Lights on the two front legs show the instructor which way a quadcopter points. This part holds one light board to a leg. Datum: the leg's axis and the underside of the plate above.
- Leg: 8 mm round tube. Its upper end sits in a 12 mm round socket that ends 19 mm below the plate.
- An M3 x 20 screw with a locknut crosses socket and leg 10 mm below the plate.
- Light board: 8 x 28 x 1 mm, facing away from the craft's centre, its middle 50 mm below the plate. A 2.9 mm high plug socket sits at its upper end, and the lead comes from above.
- A 2.5 mm cable tie at 16.5 mm goes round the leg's socket, the holder and the lead.
- The board must survive knocks in rough landings.
- 200 a year.

The cross screw is already there, so the holder hangs on it by an ear, 8 mm wide and 2 mm thick, that lies against the leg's socket. A ring with an 8.3 mm bore, 10 mm high at the lower end, slides over the leg and keeps the holder upright. No further screw is needed.

The board lies in a trough with 1.6 mm walls, 0.3 mm of play at each side and a closed lower end. Double-sided tape, 0.2 mm thick, holds it to the trough's back. The trough is 4.6 mm deep. Tape, board and plug socket together stand 4.1 mm high, so a knock lands on the walls. The upper end is open for the lead.

It is printed in PETG on its side. The beads then run along the ear, which takes the pull; printed upright, the thin ear would split between layers.

The part in build123d (millimetres):

```python
"""Light holder. Slides up a front leg and hangs on its cross screw; board and socket lie sunk between its walls"""

from build123d import *

M3_CLEAR = 3.4
LEG_D = 8
SOCKET_D = 12
LEG_SCREW_DROP = 10
LIGHT_W = 8
LIGHT_L = 28
LIGHT_DROP = 50
HOLDER_BACK, HOLDER_WALL, HOLDER_DEPTH, HOLDER_PLAY, EAR_W, HOLDER_RING_H = 2, 1.6, 4.6, 0.3, 8, 10
LIGHT_SEAT = SOCKET_D / 2 + HOLDER_BACK

width, top = LIGHT_W + 2 * (HOLDER_PLAY + HOLDER_WALL), LIGHT_L / 2 - LIGHT_DROP
bottom = top - LIGHT_L - HOLDER_PLAY - HOLDER_WALL
with BuildPart() as holder:
    with BuildSketch(Plane.XY.offset(bottom)) as trough:
        with Locations((-SOCKET_D / 2, 0)):
            Rectangle(HOLDER_BACK + HOLDER_DEPTH, width, align=(Align.MAX, Align.CENTER))
        fillet(trough.vertices(), 0.6)
    extrude(amount=top - bottom)
    with Locations((-LIGHT_SEAT, 0, top)):
        Box(HOLDER_DEPTH, width - 2 * HOLDER_WALL, LIGHT_L + HOLDER_PLAY, align=(Align.MAX, Align.CENTER, Align.MAX), mode=Mode.SUBTRACT)
    with BuildSketch(Plane.XY.offset(bottom)):
        Circle(SOCKET_D / 2 - 0.2)
        Rectangle(SOCKET_D / 2 + 1, EAR_W, align=(Align.MAX, Align.CENTER))
        Circle((LEG_D + HOLDER_PLAY) / 2, mode=Mode.SUBTRACT)
    extrude(amount=HOLDER_RING_H)
    with BuildSketch(Plane.YZ.offset(-LIGHT_SEAT)) as ear:
        with Locations((0, top)):
            Rectangle(EAR_W, EAR_W / 2 - LEG_SCREW_DROP - top, align=(Align.CENTER, Align.MIN))
        fillet(ear.vertices().group_by(Axis.Y)[-1], 3)
        with Locations((0, -LEG_SCREW_DROP)):
            Circle(M3_CLEAR / 2, mode=Mode.SUBTRACT)
    extrude(amount=HOLDER_BACK)

result = holder.part
```
